Six leaning tubular legs join the base of a measuring machine to its head. This part ends each tube and seats it in a casting.

- Tube: 22 mm outside, 16 mm bore, sawn square.
- Casting: a 16 mm spherical socket, its centre 3 mm below the pad's face and 29 mm from the tube's end along the leg.
- The leg may lean up to 36° from the pad's normal. It must find its own angle during assembly and is then fixed with epoxy.
- A 30 mm clamp disc, its axis 20 mm from the socket's centre, presses on the part at 45°. It fills the space from 0.5 to 4.5 mm above the pad. The leg always leans away from it.
- Load: 100 N pull along the leg when the machine is lifted.
- Shop-floor air with coolant mist.
- 2,400 a year.

A ball lets one part serve every lean angle. It is 15.94 mm across, which leaves 0.03 mm all round for epoxy in the socket.

Behind it an 8 mm neck leaves the ball's flank free for the clamp disc. The neck is the weakest section: 100 N over 50 mm² is 2 MPa. A cone then widens to the tube's 22 mm, and the shoulder stops the tube 29 mm from the ball's centre.

The spigot is 15.76 mm in diameter and 25 mm long, with a 0.12 mm bond gap. Its area is about 1,240 mm², so the adhesive sees under 0.1 MPa. The length serves mainly to keep the ball in line with the tube.

Everything is round, so I turn it from 6061-T6 bar: spigot first, then ball and neck while held by the spigot. A 1 mm chamfer leads it into the tube.

CAD program (CadQuery, mm):

```python
"""Leg end."""

import math
import cadquery as cq

LEG_D, LEG_WALL, LEG_BALL, LEG_SHOULDER, LEG_SPIGOT = 22, 3, 16, 29, 25

LEG_BALL_R, LEG_NECK_R, LEG_SPIGOT_R = LEG_BALL / 2 - 0.03, 4, LEG_D / 2 - LEG_WALL - 0.12  # bond lines

result = (
    cq.Workplane("XZ")
    .moveTo(0, -LEG_BALL_R)
    .threePointArc((LEG_BALL_R, 0), (LEG_NECK_R, math.sqrt(LEG_BALL_R ** 2 - LEG_NECK_R ** 2)))
    .lineTo(LEG_NECK_R, 11)
    .lineTo(LEG_D / 2, LEG_SHOULDER - 4)
    .lineTo(LEG_D / 2, LEG_SHOULDER)
    .lineTo(LEG_SPIGOT_R, LEG_SHOULDER)
    .lineTo(LEG_SPIGOT_R, LEG_SHOULDER + LEG_SPIGOT - 1)
    .lineTo(LEG_SPIGOT_R - 1, LEG_SHOULDER + LEG_SPIGOT)
    .lineTo(0, LEG_SHOULDER + LEG_SPIGOT)
    .close()
    .revolve(360, (0, 0, 0), (0, 1, 0))
)
```
